Between a robot's torso and its turning camera head, a fixed neck must hide the pan drive and keep rain out. Heights are from the torso's flat top, which measures 217 × 268 mm, and positions from the pan axis. M4 threads lie below 3 mm of torso skin at (±50, ±106). A 117 mm gear turns between 3 and 15 mm up, its pinion reaching 78 mm to the rear, and a 60 mm hub rises through the neck to the head, whose underside is 51 mm up with an 80 mm opening round the hub. A foam gasket, 1.5 mm thick and to be squeezed to 1 mm, seals the foot. The neck carries no load but wind and hands, and 100 are needed a year.

Deep screw wells, a thin wall and a collar on one side would need a costly mould for 100 pieces, so the neck is sintered in PA12, smoothed and painted.

It is a box of 134 × 240 mm with 3 mm walls, which leaves 5.5 mm beside the gear. Its top is 48 mm up, 3 mm short of the head. There a 76 mm collar rises 7 mm through the head's 80 mm opening: water driven into the gap meets a wall and runs off outside, but for what falls into the screw wells. The 64 mm hole within clears the hub by 2 mm.

The side walls stop 1 mm above the torso, while the four screw wells reach right down to it. The wells therefore take the clamping force and fix the gasket's squeeze. Each has a 7 mm floor, so M4 × 16 screws pass floor and skin and have 6 mm left for the thread. The wells are open at the top and stand inside the gasket, so water in them could creep past the screws to the pan drive. Each screw must therefore be set with sealant under its head.

The model, in build123d:

```python
"""Neck."""

from build123d import *

WALL = 3  # every formed and printed cover
NECK_GAP = 1
PYRAMID_TOP = 874
NECK, NECK_TOP, NECK_SCREW, COLLAR_D, COLLAR_H = (134, 240, 8), 922, (50, 106), 76, 7
PAN_HUB_D = 60
CLEAR = {3: 3.4, 4: 4.5, 5: 5.5, 6: 6.6, 8: 9}  # ISO 273 medium
CUT = Mode.SUBTRACT


def four(x, y):
    return [(x, -y), (-x, -y), (x, y), (-x, y)]


def discs(points, d, plane=0):
    """Circles on a plane, or at a height."""
    with BuildSketch(plane if isinstance(plane, Plane) else Plane.XY.offset(plane)) as sketch:
        with Locations(*points):
            Circle(d / 2)
    return sketch.sketch


def disc(d, plane=0):
    return discs([(0, 0)], d, plane)


def pads(points, width, length, radius, plane=0):
    """Rounded rectangles on a plane, or at a height."""
    with BuildSketch(plane if isinstance(plane, Plane) else Plane.XY.offset(plane)) as sketch:
        with Locations(*points):
            RectangleRounded(width, length, radius)
    return sketch.sketch


def pad(width, length, radius, plane=0):
    return pads([(0, 0)], width, length, radius, plane)


width, length, radius = NECK
height = NECK_TOP - PYRAMID_TOP
with BuildPart() as neck:
    extrude(pad(*NECK), height)
    fillet(neck.edges().group_by(Axis.Z)[-1], 2)
    extrude(pad(width - 2 * WALL, length - 2 * WALL, radius - WALL), height - WALL, mode=CUT)
    split(bisect_by=Plane.XY.offset(NECK_GAP))
    extrude(discs(four(*NECK_SCREW), 15), height - WALL)  # screw wells; they stop the gasket's squeeze
    with Locations(*[(x, y, height) for x, y in four(*NECK_SCREW)]):
        CounterBoreHole(CLEAR[4] / 2, 4.5, height - 7)
    extrude(disc(COLLAR_D, height), COLLAR_H)  # rain collar, inside the head's floor
    Hole(PAN_HUB_D / 2 + 2)

result = neck.part
```
